At the bottom of its stroke, a robot's vertical shaft is stopped by a rubber bumper, 38.5 mm across and 6 mm thick, that lands on a nut at teaching speed; this part backs the bumper and passes the force to the shaft. The shaft is 20 mm in diameter with no shoulder, flat or cross hole at this end, the bumper's upper face lies 23 mm below its tip, and the drive can push with 393 N on top of 60 N of weight. On the way down the part sinks through a 45 mm hole in the cover, and it must come off with a hand key for service; production is 400 a year.

With no shoulder to bear on, the collar has to grip by friction, and a split clamp does that without marking the shaft. One M5 screw, tightened to about 6 kN, gives at least 2 × 0.12 × 6 = 1.4 kN of hold against 453 N.

It is turned from C45, then slit, drilled and nickel-plated. At 41 mm across it passes the cover's hole with 2 mm all round, and it backs the whole bumper.

Only the 12 mm next to the bumper is a clamp band. A 1.5 mm slit opens it, and a 0.8 mm cut through half the collar frees it from the solid ring above, so the screw bends the band alone. The screw head sits in a pocket. The solid ring and a 27 mm boss carry on to the shaft's tip, so no bare end stands out.

The model, in build123d:

```python
"""Top collar. Drawn with its clamp band up; it is fitted the other way round."""

import math
from collections import namedtuple
from build123d import *

DOWN = (Align.CENTER, Align.CENTER, Align.MAX)
PITCH = {2.5: 0.45, 3: 0.5, 4: 0.7, 5: 0.8, 6: 1, 8: 1.25, 10: 1, 12: 1.5}  # M10 and M12 are fine threads
CLEAR = {2.5: 2.9, 3: 3.4, 4: 4.5, 5: 5.5, 6: 6.6, 8: 9}
LEAD_IN = 0.5
DRILL_POINT = 118
LEFT = (0, 1, 0)


def section(points):
    """Half the section of a round piece, from (radius, height) corners."""
    with BuildSketch(Plane.XZ) as half:
        Polygon(*points, align=None)
    return half.sketch


Holes = namedtuple("Holes", "name at along d depth end thread length reamed sink", defaults=("through", 0, 0, False, 0))


def tapped(name, at, along, thread, length, through=False):
    depth = length if through else length + 3 * PITCH[thread]
    return Holes(name, at, along, round(thread - PITCH[thread] + 0.01, 1), depth, "through" if through else "point", thread, length)


def drill(*rows):
    """Cuts rows of holes from the piece that is being built."""
    for row in rows:
        r = row.d / 2
        mouth = [(row.thread / 2, 0), (row.thread / 2, row.length), (r, row.length)] if row.thread else [(r, 0)]
        if row.sink:
            mouth = [(row.sink / 2, 0), (r, row.sink / 2 - r)]
        tip = r / math.tan(math.radians(DRILL_POINT / 2)) if row.end == "point" else 0
        wall = mouth[:-1] if row.thread and row.length == row.depth else mouth + [(r, row.depth)]
        tool = Solid.revolve(section([(0, 0), *wall, (0, row.depth + tip)]).face(), 360, Axis.Z)
        with Locations(*[Plane(point, z_dir=row.along).location for point in row.at]):
            add(tool, mode=Mode.SUBTRACT)


SHAFT_D = 20
COLLAR_D, SLIT, CLAMP_X, CLAMP_SEAT, CLAMP_HEAD, CLAMP_HIGH = 41, 1.5, 14, 5, 9, 12
TOP_COLLAR_HIGH = 21.5
TOP_COLLAR_BOSS = (27, 1.5)
TOP_COLLAR_CUT = 0.8
CLAMP_BORE = (SHAFT_D + 0.02) / 2


def clamp_holes(z):
    far = COLLAR_D / 2
    return [Holes("head of the clamp screw", [(CLAMP_X, -far, z)], LEFT, CLAMP_HEAD, far - CLAMP_SEAT, "flat"),
            tapped("clamp screw", [(CLAMP_X, -CLAMP_SEAT, z)], LEFT, 5, CLAMP_SEAT + far - 3, True),
            Holes("its shank", [(CLAMP_X, -CLAMP_SEAT, z)], LEFT, CLEAR[5], CLAMP_SEAT, "flat")]


def slit_clamp(top, across):
    """Slits the top 12 mm of the piece that is being built. across: the width of a cut through half of the piece, which frees that band."""
    with Locations((COLLAR_D / 2, 0, top)):
        Box(COLLAR_D, SLIT, CLAMP_HIGH + across / 2, align=DOWN, mode=Mode.SUBTRACT)
    if across:
        with Locations((COLLAR_D / 2, 0, top - CLAMP_HIGH)):
            Box(COLLAR_D, 2 * COLLAR_D, across, align=DOWN, mode=Mode.SUBTRACT)
    drill(*clamp_holes(top - CLAMP_HIGH / 2))
    with Locations((CLAMP_X, -CLAMP_SEAT, top - CLAMP_HIGH / 2)):  # the head's seat opens sideways, and leaves no feather edge
        Box(COLLAR_D, COLLAR_D, CLAMP_HEAD, align=(Align.MIN, Align.MAX, Align.CENTER), mode=Mode.SUBTRACT)


def collar_section(high, boss=None):
    r, end = COLLAR_D / 2, -boss[1] if boss else 0
    inside = [(CLAMP_BORE + LEAD_IN, high), (CLAMP_BORE, high - LEAD_IN), (CLAMP_BORE, end + LEAD_IN), (CLAMP_BORE + LEAD_IN, end)]
    outside = [(r - LEAD_IN, high), (r, high - LEAD_IN), (r, 0.8), (r - 0.8, 0)]
    return inside, outside + ([(boss[0] / 2, 0), (boss[0] / 2, end)] if boss else [])


inside, outside = collar_section(TOP_COLLAR_HIGH, TOP_COLLAR_BOSS)
with BuildPart() as collar:
    revolve(section(inside + outside[::-1]))
    slit_clamp(TOP_COLLAR_HIGH, TOP_COLLAR_CUT)

result = collar.part
```
